Heights here are from the foot of the body, the housing of a cistern's flush valve, and sideways positions are from its axis. Inside, it holds a chamber for a tipping float of 37 mm radius, closed below by a guide disc that clicks in 3 to 12 mm up, and it guides a 30 mm stem. On its shoulder at 87 mm stands a sliding sleeve of 46 mm diameter, with a 2.4 mm key on the right and two lugs 2.5 mm high, 25.8 mm out to front and back; its stroke must end at 16 mm. A float arm pivots 36.5 mm to the left at 92.5 mm, and its nose pushes the sleeve to the right. The cistern's brace grips a 26 mm rail, 44.5 mm in front, at 143 mm. Below, two claws of the base, 46.8 mm out and 4.3 mm up, hold the body after a 12° turn. One is 35° to the left of the front, the other opposite it. The base's register, a ring 2.5 mm high, centres the skirt from inside. A rib of the body must find the one gap in this ring, at the back, so that the body sits down only the right way round, and must also key the guide, which has a 3.75 mm keyway there. Stem and sleeve can each push up with 30 N. Yearly need: 200,000.

Nearly everything in the valve is located by this piece, so I make it one ABS moulding on a deep core, with walls of about 2 mm and 1° of draft on the bell.

The axle and the two stop ledges would be undercuts. Windows in the roof beneath them let fingers of the core form their undersides, and also vent the chamber. The ledges sit 18.5 mm above the shoulder: 2.5 mm of lug plus 16 mm of stroke.

The groove for the guide has a 45° flank, so the skirt can stretch about 1.5% and strip off the core. A step above it takes the stem's 30 N.

Two keyway ribs stand 0.4 mm from the sleeve's barrel and back it against the nose. The rail is formed by a slide and tied to the neck by two gussets, as the brace grips well above the shoulder. The lugs reach 1.5 mm under the claws.

The model, in CadQuery:

```python
"""Body."""

from math import radians, tan
import cadquery as cq

WALL, THIN_WALL, RIB_T = 2, 1.5, 2.4
DRAFT, CORE_DRAFT = 1, 0.5  # degrees
FIT = 0.1
GUIDE_PLAY = 0.4
BARB = 0.4
CATCH = 0.7
BODY_Z = 56.5
SHOULDER_Z = 143.5
PIVOT_Z = 149
SHORT_LIFT = 16
BASE_TURN = -35
FLANGE_R = 46.5
TAB_H = 10
SLOT_Z = 6
CLAW_Y = 46.8
BEAD_R = 3
SKIRT_H, CONE_H, BELL_R, BELL_H = 13.5, 18.5, 43.7, SHOULDER_Z - BODY_Z
LUG_R, LUG_X, LUG_W, LUG_H, LUG_RIB_X, LUG_RIB_W, LUGS = 48.3, 3, 10, 4, 9, 4, 4
NECK_R, NECK_STRETCH, NECK_H, NECK_SLANT, DIP_X, DIP_H, DIP_R = 30.2, 5, 36, 16, -15, 18, 20
RAIL_W, RAIL_H, RAIL_Y, RAIL_T, RAIL_STEP = 26, 166, 44.5, 2.6, 0.9
PIVOT_X, CHEEK_X, CHEEK_H, CHEEK_R, CHEEK_BLEND, STEP_X, STEP_H = -36.5, -41.8, 10.5, 5.5, 4, -35.5, 14.5
CHEEK_Y, AXLE_D, NOSE_SLOT_W, KEYWAY_L, GUSSET_X, GUSSET_SLANT = 5.3, 4, 7.5, 10.5, 8, 11.5
STOP_W, STOP_H, STOP_R, LEDGE_L, LEDGE_H, JAMB_L, INDEX_W, BUSH_H = 3, 2.5, 25.8, 6, 3.5, 3.6, 3.5, 5
SKIRT_BORE, JAMB_X = FLANGE_R - WALL, -NECK_R - FIT
STEM_R = 15
LATCH_TURN = 90
GUIDE_Z = 3
GUIDE_H = 12
SLEEVE_R = 23


def lean(height, angle=DRAFT):
    """How far a drafted wall leans over this height."""
    return height * tan(radians(angle))


BELL_TOP_R = BELL_R - lean(BELL_H - CONE_H)


def mirrored(*points):
    """The points of a right half, followed by those of the left."""
    return [*points, *[(-u, v) for u, v in reversed(points)]]


def turned(*points):
    """Revolves an outline of (radius, height) about Z."""
    return cq.Workplane("XZ").polyline(points).close().revolve()


def pad(at, length, width, height):
    """A drafted block that stands on the point, or hangs from it if its height is negative."""
    return cq.Workplane("XY", origin=at).rect(length, width).extrude(height, taper=CORE_DRAFT)


def bell_room():
    """The inside of skirt and bell."""
    step, roof, top, groove = GUIDE_H + FIT, BELL_H - WALL, BELL_TOP_R - WALL, SKIRT_BORE + CATCH - FIT
    # The guide's tongues click into a groove of the skirt and hold it up to a step
    room = turned(
        (0, 0), (SKIRT_BORE, 0), (SKIRT_BORE - lean(GUIDE_Z), GUIDE_Z - CATCH - FIT), (groove, GUIDE_Z - FIT),
        (groove, GUIDE_Z + 1), (SKIRT_BORE - lean(2 * GUIDE_Z), 2 * GUIDE_Z), (SKIRT_BORE - lean(step), step),
        (SKIRT_BORE - THIN_WALL, step), (BELL_R - WALL, CONE_H), (top, roof), (0, roof),
    ).edges(">Z").fillet(0.8)
    # Index rib, which keys the guide and finds the gap in the base's register
    index = (
        cq.Workplane("XY", origin=(BELL_R - WALL + FIT + 3 * WALL / 2, 0, CONE_H))
        .rect(3 * WALL, INDEX_W)
        .extrude(-CONE_H, taper=DRAFT)
        .rotate((0, 0, 0), (0, 0, 1), LATCH_TURN)
    )
    room = room.cut(index)
    # Windows under the axle and the two stop ledges vent the bell
    room = room.union(pad((PIVOT_X, 0, roof), AXLE_D + THIN_WALL, 2 * CHEEK_Y + 1, PIVOT_Z - BODY_Z - roof))
    for side in (1, -1):
        room = room.union(
            pad((0, side * STOP_R, roof), STOP_W + WALL, 2 * (STOP_R - SLEEVE_R), WALL + STOP_H + SHORT_LIFT)
        )
    return room


def neck():
    """What stands on the body's shoulder: pivot cheeks, neck and keyway."""
    root, cheek, inner = BELL_H - WALL, CHEEK_Y + RIB_T / 2, NECK_R - WALL
    top = (
        pad(((CHEEK_X - inner) / 2, cheek, root), -CHEEK_X - inner, RIB_T, CHEEK_H + WALL)
        .faces(">Z").edges("<X").fillet(CHEEK_R)
        .union(pad(((STEP_X - inner) / 2, cheek, root), -STEP_X - inner, RIB_T, STEP_H + WALL))
    )
    outside = (
        cq.Workplane("XY", origin=(NECK_STRETCH / 2, 0, root))
        .slot2D(NECK_STRETCH + 2 * NECK_R, 2 * NECK_R)
        .extrude(NECK_H, taper=CORE_DRAFT)
    )
    top = top.union(top.mirror("XZ")).union(outside)
    for side in (1, -1):
        corner = (-NECK_R, side * (cheek + RIB_T), BELL_H + CHEEK_H / 2)
        top = top.edges(cq.selectors.NearestToPointSelector(corner)).fillet(CHEEK_BLEND)
    inside = (
        cq.Workplane("XY", origin=(NECK_STRETCH / 2, 0, root + NECK_H))
        .slot2D(NECK_STRETCH + 2 * inner, 2 * inner)
        .extrude(-NECK_H, taper=CORE_DRAFT)
    )
    top = top.cut(inside)
    # The keyway's two ribs also back the sleeve's barrel against the nose's sideways thrust
    for side in (1, -1):
        top = top.union(
            pad((SLEEVE_R + GUIDE_PLAY + KEYWAY_L / 2, side * (RIB_T + GUIDE_PLAY), root), KEYWAY_L, RIB_T, NECK_H)
        )
    # Slot for the latch nose, between two jambs that stop the arm upright
    top = top.union(pad((JAMB_X + JAMB_L / 2, 0, root), JAMB_L, NOSE_SLOT_W + 2 * RIB_T, NECK_H))
    top = top.cut(pad((-NECK_R, 0, BELL_H + NECK_H), NECK_R / 2, NOSE_SLOT_W, -NECK_H))
    # The rim rises to both sides from a dip
    dip = (
        cq.Workplane("XZ", origin=(DIP_X, BELL_R, BELL_H + DIP_H))
        .polyline([(0, 0), *mirrored((2 * BELL_R, lean(2 * BELL_R, NECK_SLANT)))])
        .close()
        .extrude(2 * BELL_R)
        .edges("<Z").fillet(DIP_R)
    )
    return top.cut(dip)


bore, bush, edge, back, gap = STEM_R + GUIDE_PLAY, BELL_H - BUSH_H, RAIL_W / 2, BELL_TOP_R - 1.8, BELL_TOP_R - NECK_R

# Rail for the cistern's brace: the bell's wall runs on upward between two stepped flanges
foot, rail_l = cq.Workplane("XY", origin=(0, 0, SKIRT_H - 1)), RAIL_H - SKIRT_H + 1
flange = (
    foot.polyline([(edge - RAIL_T, -RAIL_Y), (RAIL_W, -RAIL_Y), (edge - RAIL_T - 1, -NECK_R)])
    .close()
    .extrude(rail_l)
)
rail = (
    foot.circle(BELL_TOP_R + RAIL_STEP).extrude(rail_l)
    .cut(foot.rect(RAIL_W - 4 * RAIL_T, 2 * RAIL_Y).extrude(rail_l))
    .union(foot.circle(BELL_TOP_R).extrude(rail_l))
    .union(flange)
    .union(flange.mirror("YZ"))
    .intersect(foot.polyline(mirrored((edge, -RAIL_Y), (edge + lean(RAIL_Y), 0))).close().extrude(rail_l))
    .edges("|Z and <Y").fillet(0.8)
    .cut(turned((0, 0), (back - lean(RAIL_H, CORE_DRAFT), 0), (back, RAIL_H), (0, RAIL_H)))
)
bell = turned(
    (0, 0), (FLANGE_R, 0), (FLANGE_R - lean(SKIRT_H), SKIRT_H), (BELL_R, CONE_H), (BELL_TOP_R, BELL_H), (0, BELL_H)
).edges(">Z").fillet(WALL)
body = rail.union(bell).union(neck())

# Two gussets tie the rail to the neck
gusset_h = RAIL_H - BELL_H
slant = lean(gusset_h, GUSSET_SLANT)
gusset = pad((GUSSET_X, THIN_WALL - NECK_R - gap / 2, BELL_H - 1), RAIL_T, gap, gusset_h).cut(
    cq.Workplane("YZ", origin=(-edge, WALL - NECK_R, BELL_H + DIP_H))
    .polyline([(slant, -gusset_h), (slant, gusset_h), (-slant, gusset_h)])
    .close()
    .extrude(RAIL_W)
)
body = body.union(gusset).union(gusset.mirror("YZ"))

# Four L-shaped bayonet lugs; two of them turn under the base's claws
lug = pad((LUG_X, THIN_WALL - LUG_R, 0), LUG_W, 2 * THIN_WALL, LUG_H).union(
    pad((LUG_RIB_X, 1 - FLANGE_R, 0), LUG_RIB_W, 2 * WALL, TAB_H - 0.5)
)
for i in range(LUGS):
    body = body.union(lug.rotate((0, 0, 0), (0, 0, 1), BASE_TURN + i * 360 / LUGS))

# A bead over each of those two clicks into its claw
bead = turned((0, 0), (BEAD_R + FIT, 0), (BEAD_R, SLOT_Z), (0, SLOT_Z)).translate((CLAW_Y + BARB - BEAD_R, 0, 0))
for turn in (90, 270):
    body = body.union(bead.rotate((0, 0, 0), (0, 0, 1), BASE_TURN + turn))

body = body.cut(bell_room())

# Axle, ledges that stop the sleeve, and the stem's upper bush
body = body.union(
    cq.Workplane("XZ", origin=(PIVOT_X, CHEEK_Y + RIB_T / 2, PIVOT_Z - BODY_Z))
    .circle(AXLE_D / 2)
    .extrude(2 * CHEEK_Y + RIB_T)
)
for side in (1, -1):
    body = body.union(
        pad((0, side * (SLEEVE_R + GUIDE_PLAY + LEDGE_L / 2), BELL_H + STOP_H + SHORT_LIFT), STOP_W, LEDGE_L, LEDGE_H)
    )
body = body.union(turned((0, bush), (bore + WALL, bush), (bore + WALL + FIT, BELL_H - 1), (0, BELL_H - 1)))
body = body.cut(turned((0, bush), (bore + 1, bush), (bore + FIT, bush + 1), (bore, BELL_H), (0, BELL_H)))

result = body
```
